Closing a floor robot's gearbox from above, this part supports its shafts; 200,000 are needed yearly, for greased indoor use. Take x,y from the upright output shaft and z from the joint. The case's rim has rounded corners at (-54.8,-25.3), (-4,-25.3), (13.5,-6), (13.5,17.5), (-28,17.5), (-28,-1.7) and (-54.8,-1.7); its 2.6 mm screws stand at (-41,-28.5), (-8,20.7) and (7.1,-17.8). The 3 mm shaft turns at 218 rpm; its 21.7 mm gear tops at z 6, the gear's hub at z 7.3, and a brush gear starts at z 11. Fixed 2 mm pins at (-13.5,0) and (-13.5,-13.5) reach z 8, with gears up to z 6.4 and 2.7. A 2.1 mm steel pin, knurled at its foot, lower end at z 7.5, must stand fast at (4.2,12.8) for another brush gear. The motor lies along y -13.5, z 0, from x -53 to -28: 20.1 mm wide, 15.1 high, with a 6.15 mm nose, a 10 mm tail and, at the tail end, a flat 2 x 0.5 mm terminal 7.5 mm to either side of its axis, which sticks out through the end wall.

Three shafts have to line up with the case, so the cover takes its position from the two fixed pins: they enter 2.1 mm bores and act as dowels. Moulded ABS gives these bores, the motor's bed and the screw ears in one piece.

- The tray is 9 mm high with 1.5 mm walls. That leaves 0.2 mm over the output gear's hub.
- The output shaft runs in a 3.2 mm bore, 3 mm long, with a lead-in so that the cover drops on easily.
- Bosses round the two pins end 0.2 mm above their gears and limit their lift.
- The third pin is pressed into a blind hole 3.4 mm deep, where its knurl holds it: the hole is only 0.02 mm narrower than the plain pin. The 1.1 mm floor under it sets the pin's height and ends 0.4 mm above the top of the output gear's teeth.
- A 1.6 mm partition holds the motor's nose.

CAD program (FreeCAD, mm):

```python
"""Gearbox cover. The joint with the case is at z = 40 here (SPLIT_Z); x and y start from the output shaft, but those of TURRET_AT (the shaft itself) and BRUSHES from the robot's middle."""

import FreeCAD as App
import Part
from FreeCAD import Vector
from math import acos, atan2, cos, degrees, dist, radians, sin, tan

RIB = 1.5
DRAFT = 1
CORE_DRAFT = 0.6
CLEAR_D = 2.9
BOSS_D = 5.4
EAR = 1.6
TURRET_AT = (0, 70)
WELL_Z = 31
SHAFT_D = 3
LIGHT_PRESS = 0.02
PLAY = 0.2
LEAD_IN = 0.3
MODULE = 0.5
PINION_TEETH = 12
WHEEL_TEETH = 42
CENTRES = MODULE * (PINION_TEETH + WHEEL_TEETH) / 2
COMPOUND_AT, CROWN_AT = (-CENTRES, 0), (-CENTRES, -CENTRES)
SPLIT_Z = 40
GEARBOX_Z = 49
GEAR_PIN_D = 2
GEAR_PIN_L = 16
BRUSH_GEAR_Z = 51
MOTOR_X = -28
MOTOR_FLATS = 15.1
MOTOR_L = 25
MOTOR_NOSE_D = 6.15
MOTOR_TAIL_D = 10
MOTOR_TAG_Y = 7.5
GEARBOX_END_X = -54.8
GEARBOX_OUTLINE = [(GEARBOX_END_X, -25.3, 2.5), (-4, -25.3, 8), (13.5, -6, 8), (13.5, 17.5, 8), (MOTOR_X, 17.5, 8), (MOTOR_X, -1.7, 1), (GEARBOX_END_X, -1.7, 2.5)]
GEARBOX_SCREWS = [(-41, -28.5, 90), (-8, 20.7, -90), (7.1, -17.8, 138)]  # x, y and the way to the wall
BRUSHES = [(-67.5, 55), (67.5, 55)]
BRUSH_GEAR_H, BRUSH_PIN_D, BRUSH_PIN_L = 6.2, 2.1, 9.9
BELT_SPAN = dist(TURRET_AT, BRUSHES[1])
IDLE_ANGLE = degrees(atan2(BRUSHES[1][1] - TURRET_AT[1], BRUSHES[1][0]) + acos(CENTRES / 2 / BELT_SPAN))  # each brush gear drives a side brush by a belt, and this angle makes both belts equally long
IDLE_AT = (CENTRES * cos(radians(IDLE_ANGLE)), CENTRES * sin(radians(IDLE_ANGLE)))


def lean(height, angle=DRAFT):
    """How far a drafted wall moves over its height."""
    return height * tan(radians(angle))


def outline(corners, z, inset):
    """A counterclockwise polygon at height z, its sides moved in by inset; the third number rounds that corner."""
    arcs = []
    for i, (x, y, radius) in enumerate(corners):
        before, after = corners[i - 1], corners[(i + 1) % len(corners)]
        u = Vector(x - before[0], y - before[1], 0).normalize()
        v = Vector(after[0] - x, after[1] - y, 0).normalize()
        turn = u.cross(v).z
        inward = v - u
        corner = Vector(x, y, z) + inward * (inset / turn)
        r = radius - inset if turn > 0 else radius + inset
        reach = r * tan(u.getAngle(v) / 2)
        middle = corner + inward * (r / abs(turn) - r / inward.Length)
        arcs.append((corner - u * reach, middle, corner + v * reach))
    edges = []
    for i, arc in enumerate(arcs):
        edges.append(Part.LineSegment(arcs[i - 1][2], arc[0]).toShape())
        edges.append(Part.Arc(*arc).toShape())
    return Part.Wire(edges)


def drafted_block(inset, height, radius):
    """The gearbox outline raised from the split with draft, its top edges rounded."""
    top = SPLIT_Z + height
    block = Part.makeLoft([
        outline(GEARBOX_OUTLINE, SPLIT_Z, inset),
        outline(GEARBOX_OUTLINE, top, inset + lean(height)),
    ], True, True)
    return block.makeFillet(radius, [e for e in block.Edges if e.CenterOfMass.z > top - 0.01])


def rectangle(x, y, length, width, z):
    """A rectangle centred on x, y."""
    a, b = length / 2, width / 2
    return Part.makePolygon([
        Vector(x - a, y - b, z), Vector(x + a, y - b, z),
        Vector(x + a, y + b, z), Vector(x - a, y + b, z),
        Vector(x - a, y - b, z),
    ])


def boss(at, d, tip, root, draft=DRAFT):
    """A drafted round boss or core pin, d across at its tip and wider at its root."""
    height = abs(tip - root)
    wide, narrow = d / 2 + lean(height, draft), d / 2
    base = Vector(at[0], at[1], min(tip, root))
    if tip > root:
        return Part.makeCone(wide, narrow, height, base)
    return Part.makeCone(narrow, wide, height, base)


def bore(at, d, z0, z1):
    return Part.makeCylinder(d / 2, z1 - z0, Vector(at[0], at[1], z0))


def lead_in(at, d, mouth, depth=LEAD_IN):
    """A 45 degree cone at the mouth of a bore; depth is + where the bore runs upward."""
    return boss(at, d, mouth + depth, mouth, 45)


def ear_profile(z, inset):
    r = BOSS_D / 2 + 0.15 - inset
    end = 4.4 - inset
    a, b = Vector(0, r, z), Vector(0, -r, z)
    c, d = Vector(end, -r, z), Vector(end, r, z)
    return Part.Wire([
        Part.Arc(a, Vector(-r, 0, z), b).toShape(),
        Part.LineSegment(b, c).toShape(),
        Part.LineSegment(c, d).toShape(),
        Part.LineSegment(d, a).toShape(),
    ])


def gearbox_ear(x, y, way):
    ear = Part.makeLoft([ear_profile(0, 0), ear_profile(EAR, lean(EAR))], True, True)
    place = App.Placement(Vector(x, y, SPLIT_Z), App.Rotation(Vector(0, 0, 1), way))
    return ear.transformed(place.toMatrix())


def gearbox_half(depth):
    """A tray from the split toward depth, with the seats of the motor's bosses."""
    tray = drafted_block(0, depth, 0.8).cut(drafted_block(RIB, depth - RIB, 0.4))

    # bed of the motor's flat
    length, width, height = MOTOR_L + 0.1, 14, MOTOR_FLATS + PLAY
    tray = tray.cut(Part.makeBox(length, width, height, Vector(MOTOR_X - MOTOR_L / 2 - length / 2, CROWN_AT[1] - width / 2, SPLIT_Z - height / 2)))

    x, y = MOTOR_X + 0.95, CROWN_AT[1] - 0.3
    shrink = 2 * lean(depth - 1, CORE_DRAFT)
    partition = Part.makeLoft([
        rectangle(x, y, 1.6 - shrink, 21.8 - shrink, SPLIT_Z),
        rectangle(x, y, 1.6, 21.8, SPLIT_Z + depth - 1),
    ], True, True)
    tray = tray.fuse(partition)

    nose = Part.makeCylinder(MOTOR_NOSE_D / 2 + 0.05, 3, Vector(MOTOR_X + 1 - 1.5, CROWN_AT[1], SPLIT_Z), Vector(1, 0, 0))
    tail = Part.makeCylinder(MOTOR_TAIL_D / 2 + 0.05, 3, Vector(GEARBOX_END_X + 1 - 1.5, CROWN_AT[1], SPLIT_Z), Vector(1, 0, 0))
    width = 2 * MOTOR_TAG_Y + 3
    tags = Part.makeBox(3, width, 2.4, Vector(GEARBOX_END_X + 1 - 1.5, CROWN_AT[1] - width / 2, SPLIT_Z - 1.2))
    return tray.cut(nose).cut(tail).cut(tags).removeSplitter()


ceiling = GEARBOX_Z - RIB
cover = gearbox_half(GEARBOX_Z - SPLIT_Z)
added = [gearbox_ear(*ear) for ear in GEARBOX_SCREWS]
removed = [bore(ear[:2], CLEAR_D, SPLIT_Z, SPLIT_Z + EAR) for ear in GEARBOX_SCREWS]

for at, end in ((CROWN_AT, 42.9), (COMPOUND_AT, 46.6)):
    added.append(boss(at, 4.6, end, ceiling))
    added.append(boss(at, 4.6, GEARBOX_Z + 0.6, GEARBOX_Z))
    removed.append(bore(at, GEAR_PIN_D + 0.1, end, WELL_Z + 1.5 + GEAR_PIN_L))  # the two pins also dowel the cover to the case
    removed.append(lead_in(at, GEAR_PIN_D + 0.1, end, 0.5))

shaft_at = (0, 0)
added.append(boss(shaft_at, 6, BRUSH_GEAR_Z - 0.5, GEARBOX_Z))
removed.append(bore(shaft_at, SHAFT_D + PLAY, ceiling, BRUSH_GEAR_Z))
removed.append(lead_in(shaft_at, SHAFT_D + PLAY, ceiling, 0.6))

# the brush gear's pin is pressed to the floor of its hole
added.append(boss(IDLE_AT, 6, BRUSH_GEAR_Z - 0.1, GEARBOX_Z))
added.append(boss(IDLE_AT, 4.6, ceiling - 1.1, ceiling))
removed.append(bore(IDLE_AT, BRUSH_PIN_D - LIGHT_PRESS, BRUSH_GEAR_Z + BRUSH_GEAR_H + PLAY - BRUSH_PIN_L, BRUSH_GEAR_Z))
removed.append(lead_in(IDLE_AT, BRUSH_PIN_D - LIGHT_PRESS, BRUSH_GEAR_Z - 0.1, -LEAD_IN))

for shape in added:
    cover = cover.fuse(shape)
cover = cover.removeSplitter()
for shape in removed:
    cover = cover.cut(shape)

result = cover.removeSplitter()
Part.show(result)
```
